At the elbow of a monitor arm this piece turns on a fixed spigot and carries the sprung upper link. Datum: the swivel axis and the piece's underside. A slit sleeve, 33.4 mm across with 1° of taper and 33.5 mm high, lines it; the spigot's 16 mm neck goes on to 39.8 mm, where a cap presses a 1 mm washer, 30.6 mm across, and a 1.3 mm spring down on it. The cap stands still as the piece turns; it is 32 mm across, with an ear that reaches 17.2 mm from the axis and up to a height of 43.8 mm. Two links pivot 38 mm ahead, at heights of 45.5 and 10.5 mm, on 8 mm pins in 10 mm bushes 5.5 mm long; 29.6 mm is available over the bush flanges, 1 mm each. They swing 38° up and 36° down and stop against this piece. A gas spring pushes back with up to 1.24 kN on a nut 14.8 mm wide and 19.5 mm high. The nut's pin is 40 mm ahead and moves from 6 to 23 mm below the upper pivot, driven by a vertical M8 screw 27 mm ahead, turned from above. The upper pivot is pulled forward with 1.6 kN. Annual quantity: 50,000.

Spring and upper pivot pull against each other here, so I keep them in one short, stiff fork in front of the barrel. It is die-cast in aluminium A380, with a slide for the slot and two for the bush faces, then drilled and reamed.

The fork is 27 mm wide with a 15 mm slot, which with its draft leaves cheeks of about 5.7 mm at the pivots for the 5.5 mm bushes. The slot stays open between the upper bushes. At its highest setting the spring's pin is only 6.3 mm from the pivot's axis, and a through pin would run into the spring's eye.

The nut's track is 36.5 mm high: 19.5 mm of nut and 17 mm of travel, so its ends are the stops. Bridges of 3.5 mm above and below hold the screw's head and its tail.

The nose is 8.5 mm ahead of the pivots, and both links land on it. The barrel is 45 mm across and 39.5 mm high, with a 2 mm recess on top for washer and spring.

The part in CadQuery (millimetres):

```python
"""Elbow knuckle. A barrel and the forked lug that carries the parallelogram."""

from math import radians, tan
import cadquery as cq

DRAFT = 1
LEAN = tan(radians(DRAFT))
RIB = 3
FAR = 400
BARREL_R = 22.5
BARREL_H = 39.5
NECK_R = 8
BARREL_BORE = 16.7
RECESS_R = 15.5
RECESS_H = 2
PIVOT_GAP = 35
PIVOT_X = 38
PIVOT_Z = 45.5
BUSH_D = 10
EYE_R = 8.5
ELBOW_HALF = 13.5
STRUT_PIN_D = 6
LEVER_MIN = 6
LEVER_MAX = 23
ANCHOR_X = 2
HEEL_UP, HEEL_DOWN = 6.5, 13
SCREW_X, BACK_X, SLOT_X, SLOT_HALF, BRIDGE_X, BRIDGE_T = 27, 17.6, 20.6, 7.5, 33.2, 3.5
TENSION_D = 8
JOURNAL_D = 6


def across(points, half):
    """A side outline (x, z), extruded from y = -half to half."""
    return cq.Workplane("XZ", origin=(0, half, 0)).polyline(points).close().extrude(2 * half)


def turned(points):
    """An outline (r, z), revolved about z."""
    return cq.Workplane("XZ").polyline(points).close().revolve(360, (0, 0, 0), (0, 1, 0))


CEILING = BARREL_H - RECESS_H - RIB


def barrel():
    floor = BARREL_H - RECESS_H
    body = turned([(0, 0), (BARREL_R, 0), (BARREL_R - BARREL_H * LEAN, BARREL_H),
                   (RECESS_R + 0.1, BARREL_H), (RECESS_R, floor), (0, floor)])
    # the outer rim at the top is the second largest circle
    return body.edges("%CIRCLE").edges(cq.selectors.RadiusNthSelector(-2)).fillet(0.8)


def barrel_room():
    """The seat of the sleeve, and the hole for the spigot's neck."""
    floor = BARREL_H - RECESS_H
    room = turned([(0, 0), (BARREL_BORE, 0), (BARREL_BORE - CEILING * LEAN, CEILING),
                   (NECK_R + 0.4, CEILING), (NECK_R + 0.3, floor), (0, floor)])
    # the corner under the ceiling is the second largest circle
    return room.edges("%CIRCLE").edges(cq.selectors.RadiusNthSelector(-2)).fillet(0.8)


LOWER_Z = PIVOT_Z - PIVOT_GAP
SLOT_TOP, SLOT_BOTTOM = PIVOT_Z - LEVER_MIN + HEEL_UP, PIVOT_Z - LEVER_MAX - HEEL_DOWN
HEAD_SEAT, WASHER_SEAT = SLOT_TOP + BRIDGE_T, SLOT_BOTTOM - BRIDGE_T


def elbow_slot():
    """The clevis nut's track between two bridges."""
    rise = (BRIDGE_X - SLOT_X) * LEAN
    side = across([(SLOT_X, -1), (SLOT_X, WASHER_SEAT), (BRIDGE_X, WASHER_SEAT + rise), (BRIDGE_X, SLOT_BOTTOM - rise), (SLOT_X, SLOT_BOTTOM),
                   (SLOT_X, SLOT_TOP), (BRIDGE_X, SLOT_TOP + rise), (BRIDGE_X, HEAD_SEAT), (SLOT_X, HEAD_SEAT), (SLOT_X, 70), (70, 70), (70, -1)], FAR)
    width = cq.Workplane("YZ", origin=(SLOT_X, 0, 0)).rect(2 * SLOT_HALF, FAR).extrude(PIVOT_X, taper=-DRAFT)
    return side.intersect(width)


nose, top = PIVOT_X + EYE_R, PIVOT_Z + EYE_R
lug = (
    across([(RECESS_R + 1, 0), (nose, 0), (nose, top), (PIVOT_X - 3.6, top), (PIVOT_X - 8, HEAD_SEAT),
            (BACK_X + 0.3, HEAD_SEAT), (BACK_X, BARREL_H - 1), (RECESS_R + 1, BARREL_H - 1)], ELBOW_HALF)
    .edges("|Y").edges(cq.selectors.NearestToPointSelector((BACK_X + 0.3, 0, HEAD_SEAT))).fillet(1)
    .edges("|Y").edges(cq.selectors.NearestToPointSelector((nose, 0, 0))).fillet(EYE_R + 2)
    .edges("|Y").edges(">Z").fillet(EYE_R - 0.1)
)

pivots = (
    cq.Workplane("XZ", origin=(0, ELBOW_HALF + 1, 0))
    .pushPoints([(PIVOT_X, PIVOT_Z), (PIVOT_X, LOWER_Z)])
    .circle(BUSH_D / 2)
    .extrude(2 * ELBOW_HALF + 2)
)
# to drive the anchor pin out
anchor = (
    cq.Workplane("XZ", origin=(0, ELBOW_HALF + 1, 0))
    .center(PIVOT_X + ANCHOR_X, PIVOT_Z - PIVOT_GAP / 2)
    .circle((STRUT_PIN_D + 0.5) / 2)
    .extrude(2 * ELBOW_HALF + 2)
)
tension = cq.Workplane("XY", origin=(SCREW_X, 0, HEAD_SEAT)).circle((TENSION_D + 0.2) / 2).extrude(-(BRIDGE_T + 1))
journal = cq.Workplane("XY", origin=(SCREW_X, 0, WASHER_SEAT)).circle((JOURNAL_D + 0.1) / 2).extrude(BRIDGE_T + 1)

knuckle = (
    barrel()
    .union(lug)
    .cut(barrel_room())
    .cut(elbow_slot())
    .cut(pivots)
    .cut(anchor)
    .cut(tension)
    .cut(journal)
)

result = knuckle
```
